- The thumb piece of a manual pipette. The user presses it to pump and turns it to set the volume, in ten clicks of 1 µl a turn.
- It must be blue to mark the volume range, seen from above and on the control. The knob under it is grey, and two-colour moulding is not available.
- Datum: the knob's top face. The knob's flange is 15.4 mm across, bevelled to 14.4 mm at the top. Its underside is 5.05 mm down, and the neck below it is 14.6 mm across.
- The top face is a ring with a 10.2 mm hole. Ten equally spaced radial slots, 1.4 mm wide and 2 mm deep, cross it.
- Loads: 40 N from the thumb, and about 34 N mm to turn.
- Room: at full press the handle is 6.4 mm below the datum, and a raised part of it begins 10.3 mm from the axis.
- Gloved hands, 70 % ethanol, no glue. Yearly need: 20,000.

Because the blue has to be a separate piece, this is a polypropylene moulding that snaps over the grey knob.

Three nibs, each 25° long, reach 0.23 mm under the knob's flange. They are short and shallow enough to strip off the mould's core and to spring over the flange by hand.

Friction on the nibs should not have to turn the dial. Ten keys, 1.2 mm wide and 1.8 mm deep, drop into the knob's slots. At 6.1 mm radius they share 34 / 6.1 = 5.6 N.

The ceiling rests on the knob's top ring, so the thumb's push does not pass through the nibs. Over the 10.2 mm hole the top is 1.5 mm thick. With 40 N spread there as 0.49 MPa, it bends to about 1.28 x 0.49 x (5.1 / 1.5)² = 7 MPa.

Outside it has ten facets, 18.2 mm across the corners, for a gloved grip. Turning by one facet is one 1 µl step. The top edge is rounded by 2 mm for the thumb.

The part in CadQuery (millimetres):

```python
"""Cap, open end down. z = 0 is its rim; the brief's datum, the knob's top face, is at z = 6.

CAP_X and KNOB_TOP_X are the places of these two along the pipette.
"""

import cadquery as cq

DRAFT = 0.6
CAP_X = 238.5
CAP_H = 7.5
CAP_R = 9.1
CAP_FACETS = 10
KNOB_FLANGE_R = 7.7
KNOB_TOP_X = 244.5
CAP_KEY_R = 6.1
CAP_KEY_W = 1.2


def turned(points, angle=360):
    """Revolves (radius, z) about z."""
    return cq.Workplane("XZ").polyline(points).close().revolve(angle, (0, 0, 0), (0, 1, 0))


ceiling, inner = KNOB_TOP_X - CAP_X, KNOB_FLANGE_R + 0.01
nib = turned([(inner - 0.05, 0), (inner + 0.2, 0), (inner + 0.2, 0.95), (inner, 0.95), (inner - 0.24, 0.7), (inner - 0.24, 0.3)], 25)

cap = (
    cq.Workplane("XY")
    .circle(CAP_R + 0.1)
    .extrude(CAP_H)
    .faces(">Z")
    .edges()
    .fillet(2)
    .faces("<Z")
    .edges()
    .chamfer(0.6)
)
cap = cap.intersect(cq.Workplane("XY").polygon(CAP_FACETS, 2 * CAP_R).extrude(CAP_H, taper=DRAFT))

# Three nibs snap under the knob's flange, and ten keys turn the knob
cap = cap.cut(turned([(0, 0), (inner + 0.01, 0), (inner - 0.06, ceiling - 0.8), (inner - 0.5, ceiling), (0, ceiling)]))
for angle in (0, 120, 240):
    cap = cap.union(nib.rotate((0, 0, 0), (0, 0, 1), angle))
keys = (
    cq.Workplane("XY", origin=(0, 0, ceiling - 1.8))
    .polarArray(CAP_KEY_R, 0, 360, CAP_FACETS)
    .box(2, CAP_KEY_W, 1.9, centered=(True, True, False))
)
cap = cap.union(keys)

result = cap
```
